The cylinder's slider needs a rating label, so that maintenance staff can order the right replacement. It goes on one flat face of an anodised aluminium block. The block is 38 mm long and 25 wide, but its long edges are rounded to R2, so the flat is 38 x 21 mm.

The label has to carry type, bore, stroke and pressure in readable print. It will be touched by greasy hands, rubbed by cardboard dust and kept at -10 to 60 °C for years. It mustn't lift at the edges or add noticeably to the block's height, as the space above is tight. Yearly need: 3,000.

Grease and rubbing rule out paper, so I use self-adhesive polyester film, 0.1 mm thick, cut on a steel-rule die.

At 25 x 15 mm it has room for a few lines of print. Centred on the 38 x 21 flat, it leaves 6.5 mm at each end and 3 mm to the start of each rounded edge. A label that ran onto the R2 curve would peel from there, and this margin also forgives a label put on slightly askew.

The corners are rounded to R1.5, since a sharp corner is the first place to catch and lift. The film adds only its 0.1 mm to the height of the block.

The part in FreeCAD (millimetres):

```python
"""Label."""

import FreeCAD as App
import Part
from FreeCAD import Vector

LABEL_L, LABEL_W, LABEL_R, LABEL_T = 25, 15, 1.5, 0.1

label = Part.makeBox(LABEL_L, LABEL_W, LABEL_T, Vector(-LABEL_L / 2, -LABEL_W / 2, 0))
corners = [e for e in label.Edges if abs(e.CenterOfMass.z - LABEL_T / 2) < 1e-4]
label = label.makeFillet(LABEL_R, corners)

result = label
Part.show(result)
```
